Design the housing for a stepper controller that rides behind its motor, between two flat lids.

Datum: the motor's axis, which runs lengthways through the housing; y across, z up.

- Board: 53.8 mm wide, 39.4 mm long, 1.6 mm thick. Its underside lies 12.2 mm below the axis. It is plugged while it stands out at the rear, and then pushed in. Leads need 26 mm above it; solder joints need 3 mm below. Its outermost pins stand 21.5 mm to the side of the axis.
- Lids: one at each end, with 2.9 mm holes for M2.5 screws at (±25.5, ±17.5).
- Room: 22 mm below the axis to the deck, 30 mm to either side, 41 mm above to a moving table.
- Load: only its own contents, and hands.

Ketone ink splashes it. Two per machine, 200 a year.

A board that slides in wants a slot on each side, and the lids want a screw boss in each corner. Both run the full length, so one extruded section in 6063 provides them, and only cutting, facing, drilling and tapping are left. The 8 m used in a year is little for a die, but one pressing lasts for years.

- **Section:** 58 × 42 mm with 1.8 mm walls. It clears the deck by 1 mm.
- **Slots:** 2 mm high for the 1.6 mm board and 54.4 mm from side to side, so the board slides with 0.6 mm of play. Between the bosses 7 mm are free under it and nearly 30 mm above it. At the bosses, from 22.8 mm out, it is only 2.6 mm and 25.4 mm; the outermost pins stand 1.3 mm short of that, so joints and leads must keep inside it.
- **Length:** 40 mm. The lids keep the board in place with 0.6 mm of play.
- **Bosses:** 6.2 mm from the outside, with M2.5 threads 7 mm deep at both ends. At least 1.4 mm of metal stays round each thread.

The outer corners are cut by 2.5 mm. Anodising stands the ink; paint would not.

The part in CadQuery (millimetres):

```python
"""Controller case."""

import cadquery as cq

PITCH = {2: 0.4, 2.5: 0.45, 3: 0.5, 4: 0.7, 5: 0.8, 6: 1, 10: 1, 16: 0.75}  # M10 and M16 are fine threads
TAP_DRILL = {2: 1.6, 2.5: 2.05, 3: 2.5, 4: 3.3, 5: 4.2, 6: 5, 10: 9, 16: 15.25}
RUN_OUT = 3  # pitches drilled beyond a blind thread
CASE_W = 58
CASE_H = 42
CASE_L = 40
CASE_WALL = 1.8
CASE_CORNER = 2.5
CASE_BOSS = 6.2
CASE_SCREWS, CASE_THREAD = [(y, z) for y in (-25.5, 25.5) for z in (-17.5, 17.5)], 7
CARD_Z = -12.2
CARD_SLOT = 2
CARD_RIB = 1.5


def drill(points, x, way, d, depth):
    """Drills that start at x and run along way (1 or -1) on the x axis."""
    return cq.Workplane("YZ", origin=(x, 0, 0)).pushPoints(points).circle(d / 2).extrude(way * depth)


def tap(body, points, x, way, m, depth):
    """A blind thread with the tap drill's run-out under it."""
    body = body.cut(drill(points, x, way, m, depth))
    return body.cut(drill(points, x, way, TAP_DRILL[m], depth + RUN_OUT * PITCH[m]))


def mirrored(half):
    """A closed outline from its half on +y."""
    return [*half, *[(-y, z) for y, z in reversed(half)]]


def case_room():
    """The hollow of the extrusion, with the screw bosses and the slots for the board."""
    side, top = CASE_W / 2 - CASE_WALL, CASE_H / 2 - CASE_WALL
    boss_y, boss_z, rib = CASE_W / 2 - CASE_BOSS, CASE_H / 2 - CASE_BOSS, CASE_W / 2 - CASE_WALL - CARD_RIB
    return mirrored([(boss_y, -top), (boss_y, -boss_z), (rib, -boss_z), (rib, CARD_Z), (side, CARD_Z), (side, CARD_Z + CARD_SLOT), (rib, CARD_Z + CARD_SLOT),
                     (rib, CARD_Z + CARD_SLOT + CARD_RIB), (side, CARD_Z + CARD_SLOT + CARD_RIB), (side, boss_z), (boss_y, boss_z), (boss_y, top)])


CASE_SECTION = mirrored([(CASE_W / 2 - CASE_CORNER, -CASE_H / 2), (CASE_W / 2, CASE_CORNER - CASE_H / 2), (CASE_W / 2, CASE_H / 2 - CASE_CORNER), (CASE_W / 2 - CASE_CORNER, CASE_H / 2)])

case = (
    cq.Workplane("YZ")
    .polyline(CASE_SECTION).close()
    .polyline(case_room()).close()
    .extrude(CASE_L)
)
case = tap(case, CASE_SCREWS, 0, 1, 2.5, CASE_THREAD)
case = tap(case, CASE_SCREWS, CASE_L, -1, 2.5, CASE_THREAD)

result = case
```
